Two of these join the front bumper of a patrol robot to the sliders on which it floats, and they also carry the ends of its sheet cover. In side view, with x forward from the robot's middle and z from the ground, the bumper is a 26 mm steel tube that runs across at x 438, z 239. The slider's flat side has M5 threads at x 413 and 440, z 217.5; it reaches up to z 225 and forward to x 446, 1 mm under the tube. The cover's inner face runs through (394, 266), (454, 251), (454, 203) and (394, 182), with 10 mm radii at the two front corners. One M3 screw enters square to each sloping face, 14 mm from its rear edge. Once the bumper is on its stops, the robot's wheels can press it against a wall with up to 620 N, and one bracket may take it all. It lives outdoors, and 120 a year are wanted.

The tube is steel, so I make a steel cheek that can be welded to it: S355, laser-cut, then drilled and tapped. The cover's M3 screws go into its edge. At 5 mm thick, that leaves 1 mm of wall on each side of the thread.

The outline is the cover's inner line, so the sheet lies on the cheek wherever the tube leaves room for one. A 26.2 mm seat, open to the front, takes the tube. Above and ahead of the tube only a sliver would remain, so I cut it away.

The push acts 21.5 mm above the two slider screws. On screws 27 mm apart that gives 620 x 21.5 / 27 = 494 N up or down on each. With half the push added, each takes about 580 N, which M5 bears easily. The slider passes only 1 mm under the tube, so a bead there on its side of the cheek would keep the two from lying flat together. The cheek is therefore welded on its other face only, with a 2 mm fillet, which also clears the head of the front M5 screw. The cheek is powder coated together with the bumper after welding.

CAD program (build123d, mm):

```python
"""Bumper bracket, drawn lying flat: x runs forward from the robot's middle, y is the height above the ground, and z = 0 is the middle of the plate's thickness."""

from functools import cache
from build123d import *

CLEAR = {3: 3.4, 4: 4.5, 5: 5.5, 6: 6.6, 8: 9}  # clearance holes, ISO 273
MAX = (Align.CENTER, Align.CENTER, Align.MAX)
HOOP_X = 438
HOOP_Z = 239
HOOP_D = 26
BRACKET_T = 5
GUARD_R = 10
GUARD = [(394, 266), (454, 251), (454, 203), (394, 182)]
GUARD_SCREW_S = 14
GUARD_THREAD = 9
SLIDER_Z = (210, 225)
BUMPER_SCREWS = [(x, sum(SLIDER_Z) / 2) for x in (413, 440)]
UP = (0, 0, 1)


def at(point, way=UP, x_dir=None):
    """A place whose z points that way."""
    return Plane(point, x_dir=x_dir, z_dir=way).location


def bore(places, d, depth, mouth=0.0):
    """Holes that go down from each place; mouth is the diameter of a 90 degree countersink."""
    with Locations(*places):
        Cylinder(d / 2, depth, align=MAX, mode=Mode.SUBTRACT)
        if mouth:
            Cone(d / 2, mouth / 2, (mouth - d) / 2, align=MAX, mode=Mode.SUBTRACT)


def guard_screws():
    """On the upper and the lower slope of the bracket, in its plane."""
    places = []
    for root, tip, s in ((GUARD[0], GUARD[1], 1), (GUARD[3], GUARD[2], -1)):
        along = (Vector(tip) - Vector(root)).normalized()
        places.append((Vector(root) + along * GUARD_SCREW_S, Vector(-along.Y, along.X) * s))
    return places


@cache
def make_bumper_bracket():
    """A cheek of the front bumper, under the guard's end."""
    with BuildPart() as bracket:
        with BuildSketch() as outline:
            Polygon(*GUARD[::-1], align=None)
            fillet(outline.vertices().group_by(Axis.X)[-1], GUARD_R)
            with Locations((HOOP_X + 20, HOOP_Z)):
                SlotCenterToCenter(40, HOOP_D + 0.2, mode=Mode.SUBTRACT)
            with Locations((HOOP_X + 2, HOOP_Z)):
                Rectangle(20, 30, align=(Align.MIN, Align.MIN), mode=Mode.SUBTRACT)
        extrude(amount=BRACKET_T / 2, both=True)
        bore([(*p, BRACKET_T / 2) for p in BUMPER_SCREWS], CLEAR[5], BRACKET_T)
        bore([at(p, way) for p, way in guard_screws()], 3, GUARD_THREAD)
    return bracket.part


result = make_bumper_bracket()
```
